In the front axle frame of a field platform, this post hangs from a cross tube and holds the rear end of a lower strut. Count downward from the cross tube's underside. The post's front face is flush with that tube's front. A 9.5 mm plate, 50.8 wide, lies across both fronts and ends 60 mm down. The strut meets the post's front face centred 545 down; its slanted end is 38 wide and 53 high. When one front wheel carries the whole front load, the strut pulls forward with up to 5.8 kN. The post must end above the crop, at most 700 down. We make 24 a year.

The strut pulls at the free end, so the post bends most near its top. The plate stiffens the first 60 mm, which leaves the weakest section just below it: 5.8 kN × 485 mm = 2.8 kN m.

Square S355 tube, 50.8 x 3, has a modulus of about 8.1 cm³ with its rounded corners, which gives about 347 MPa. That is just under the yield of 355, for a rare load; with both wheels sharing, it is half. A wall of 2 would go well past yield. The margin is thin, so I want this spot measured on the first machine.

The width matches the plate's 50.8 and leaves 6 mm beside the strut for its welds. Both ends are sawn square, and the length is 580. That is about 9 mm below the strut's end, enough for the lower weld.

CAD program (build123d, mm):

```python
"""Rocker post.

It lies along x: its lower end is at x = 0, and its top, which meets the underside of the cross tube (the rocker), at x = 579.6. z points to the front.
"""

import math
from typing import NamedTuple
from build123d import *

UP, DOWN, RIGHT, LEFT, REAR, FRONT = (Vector(v) for v in ((0, 0, 1), (0, 0, -1), (1, 0, 0), (-1, 0, 0), (0, 1, 0), (0, -1, 0)))
ON_BASE = (Align.CENTER, Align.CENTER, Align.MIN)
HEAVY = (101.6, 101.6, 3)
HEAVY_POST = (50.8, 50.8, 3)
DECK_Z = 1087
UPRIGHT_X = 478
ROCK_Z = DECK_Z - HEAVY[1]
ROCKER_FRONT = 640


class Member(NamedTuple):
    """A length of stock from a to b. Its ends lie on faces with the given normals, or are square; its height points toward up."""
    section: tuple
    a: tuple
    b: tuple
    face_a: Vector = None
    face_b: Vector = None
    up: Vector = UP

    @property
    def length(self):
        return (Vector(self.b) - Vector(self.a)).length

    @property
    def way(self):
        return (Vector(self.b) - Vector(self.a)).normalized()

    @property
    def plane(self):
        return Plane(self.a, x_dir=self.way, z_dir=self.up - self.way * self.up.dot(self.way))

    @property
    def place(self):
        return self.plane.location

    def on(self, side):
        """The same member on the left (-1) or right (1)."""
        flip = lambda v: None if v is None else Vector(side * Vector(v).X, Vector(v).Y, Vector(v).Z)
        return Member(self.section, *map(flip, self[1:]))


def standing(section, x, y, z0, z1):
    return Member(section, (x, y, z0), (x, y, z1), up=FRONT)


ROCKER_POST = standing(HEAVY_POST, UPRIGHT_X, ROCKER_FRONT + HEAVY_POST[1] / 2, 355, ROCK_Z - HEAVY[1] / 2)


def stock(section, start, end, holes=(), cuts=()):
    """Tube or bar along x, with holes (mouth, direction, diameter, depth) and slanted cuts (planes that face the metal)."""
    *size, wall = section
    with BuildPart() as piece:
        with BuildSketch(Plane.YZ.offset(start)):
            if len(size) == 1:
                Circle(size[0] / 2)
                if wall:
                    Circle(size[0] / 2 - wall, mode=Mode.SUBTRACT)
            elif wall:
                RectangleRounded(*size, 2 * wall)
                RectangleRounded(size[0] - 2 * wall, size[1] - 2 * wall, wall, mode=Mode.SUBTRACT)
            else:
                Rectangle(*size)
        extrude(amount=end - start)
        for cut in cuts:
            split(bisect_by=cut)
        for mouth, way, diameter, depth in holes:
            with Locations(Plane(mouth, z_dir=way)):
                Cylinder(diameter / 2, depth, align=ON_BASE, mode=Mode.SUBTRACT)
    return piece.part


member = ROCKER_POST
holes = ()

plane, cuts, ends = member.plane, [], [0, member.length]
for k, (face, inward) in enumerate(((member.face_a, 1), (member.face_b, -1))):
    if face is not None:
        normal = Vector(face.dot(plane.x_dir), face.dot(plane.y_dir), face.dot(plane.z_dir))
        cuts.append(Plane((ends[k], 0, 0), z_dir=normal * math.copysign(1, normal.X * inward)))
        ends[k] -= inward * 150

result = stock(member.section, *ends, holes, cuts)
```
